Design the plate that carries work fixtures on a soldering robot's moving saddle. Datum: middle of its underside; x right, y back.

The saddle supports it on two cheeks, x ±52 to ±62, from y -64.5 to 19.5. They have M4 threads at x ±57, y -54.5 and 9.5, and pressed 5 m6 pins at x ±57, y -22.5, standing 5.5 mm high. Between the cheeks a fixed cover lies 5 mm below.

Fixtures are 196 mm square and lie flat on top. They want M4 threads on a 40 mm grid out to ±80 both ways, and 5 mm dowels at x ±90, y 60. Stay within x ±150.

Fixture and work weigh up to 80 N, at worst all at one edge. Flux and solder drops fall on it. Our drill jig holds hole pitch to ±0.10 mm. Build rate: 300 a year, one each.

The top must be flat, with nothing proud but the two fixture dowels, so I cut it by laser from 6 mm 6061 precision plate, which needs no facing, and anodise it. Six millimetres also covers the 5.5 mm pins.

The plate is 212 x 196 mm. Its rear edge overhangs the cheeks by 78.5 mm. With all 80 N there it bends 80 x 78.5³ / (3 x 69,000 x 3,816) = 0.05 mm.

Two round holes would not reliably go over two tight pins when their pitch varies by 0.10 mm. The left pin therefore has a reamed hole and the right one a slot, 7 x 5.04 mm, pointing at the left. It gives 1 mm each way along the line and still squares the table. Both have a lead-in underneath, where the pins enter.

Four countersunk screws hold the plate down. Twenty-five M4 threads and two press-fit dowel holes take the fixtures.

CAD program (build123d, mm):

```python
"""Table."""

import math
from itertools import product as combinations
from build123d import *

UP = (0, 0, 1)
DOWN = (0, 0, -1)
RIGHT = (1, 0, 0)
BACK = (0, 1, 0)
CUT = Mode.SUBTRACT


def pm(half, middle=0):
    """Two places, one each side of a middle."""
    return middle - half, middle + half


def row(first, pitch, count):
    return tuple(first + k * pitch for k in range(count))


def grid(x, y, z):
    """Every point that the given coordinates make; each is one number or several."""
    return list(combinations(*(v if isinstance(v, tuple) else (v,) for v in (x, y, z))))


CLEAR = {2.5: 2.9, 3: 3.4, 4: 4.5, 5: 5.5, 6: 6.6}
LEAD_IN = 0.3
PRESS = 0.02  # seats that hold a pin or a ring are finished this much under size
CLAMP_FIRST = 30
Y_MOTOR = -138.5
CHEEK_IN = 52
CHEEK_OUT = 62
CHEEK_V = (CHEEK_IN + CHEEK_OUT) / 2
SADDLE_SCREWS_U, SADDLE_DOWEL_U = (-26, 38), 6
TABLE_Y = -80
TABLE_HALF_W = 106
TABLE_HALF_D = 98
TABLE_T = 6
TABLE_SHIFT = Y_MOTOR + CLAMP_FIRST - TABLE_Y
TABLE_SCREWS = grid(pm(CHEEK_V), tuple(u + TABLE_SHIFT for u in SADDLE_SCREWS_U), TABLE_T)
TABLE_DOWELS = grid(pm(CHEEK_V), SADDLE_DOWEL_U + TABLE_SHIFT, TABLE_T)
TABLE_HOLE, TABLE_SLOT = (p[:2] for p in TABLE_DOWELS)  # the left dowel places the table; the right one squares it, in a slot that points at the left
TABLE_SLOT_L, TABLE_SLOT_W = 7, 5.04  # for an ISO 2338 pin 5 m6
TABLE_GRID = row(-80, 40, 5)  # M4 at 40
FIXTURE_DOWELS = grid(pm(90), 60, 0)


def at(points, way, out=0):
    """Places on a face that looks toward way, each lifted off it by out."""
    way = Vector(way)
    return [Location(Plane(Vector(p) + way * out, x_dir=RIGHT if abs(way.X) < 1e-6 else BACK, z_dir=way)) for p in points]


def moved(place, points):
    return [tuple((place * Pos(p)).position) for p in points]


def drill(points, way, d, depth):
    with Locations(*at(points, way, -depth / 2)):
        Cylinder(d / 2, depth, mode=CUT)


def cone(points, way, d, below=0, angle=90):
    """A countersink or a drill's point, d across where it starts."""
    depth = d / 2 / math.tan(math.radians(angle / 2))
    with Locations(*at(points, way, -below - depth / 2)):
        Cone(0, d / 2, depth, mode=CUT)


def ream(points, way, d, depth):
    drill(points, way, d, depth)
    cone(points, way, d + 2 * LEAD_IN)


def prism(sketch, axis, ends, mode=Mode.ADD):
    """Extrudes a sketch along X, Y or Z; the sketch is drawn in the other two coordinates."""
    plane, way = {"X": (Plane.YZ, RIGHT), "Y": (Plane.XZ, BACK), "Z": (Plane.XY, UP)}[axis]
    extrude(Pos(Vector(way) * ends[0]) * (plane * sketch), amount=ends[1] - ends[0], dir=way, mode=mode)


def outline(*corners):
    """A polygon; a third number rounds that corner."""
    with BuildSketch() as sketch:
        Polygon(*(c[:2] for c in corners), align=None)
        for c in corners:
            if len(c) == 3:
                fillet(sketch.vertices().sort_by_distance(c[:2])[0], c[2])
    return sketch.sketch


def rounded(a, b, radius):
    """A rectangle between pairs of coordinates, with round corners."""
    return outline((a[0], b[0], radius), (a[1], b[0], radius), (a[1], b[1], radius), (a[0], b[1], radius))


def slots(middles, length, width, angle=0):
    with BuildSketch() as sketch:
        with Locations(*middles):
            SlotOverall(length, width, rotation=angle)
    return sketch.sketch


with BuildPart() as part:
    prism(rounded(pm(TABLE_HALF_W), pm(TABLE_HALF_D), 3), "Z", (0, TABLE_T))
    drill(grid(TABLE_GRID, TABLE_GRID, TABLE_T), UP, 4, TABLE_T)
    drill(TABLE_SCREWS, UP, CLEAR[4], TABLE_T)
    cone(TABLE_SCREWS, UP, 9)
    ream([(*TABLE_HOLE, 0)], DOWN, 5, TABLE_T)
    prism(slots([TABLE_SLOT], TABLE_SLOT_L, TABLE_SLOT_W), "Z", (0, TABLE_T), CUT)
    chamfer(part.faces().sort_by(Axis.Z)[0].inner_wires().sort_by_distance(TABLE_SLOT)[0].edges(), LEAD_IN)
    ream(moved(Pos(0, 0, TABLE_T), FIXTURE_DOWELS), UP, 5 - PRESS, TABLE_T)

result = part.part
```
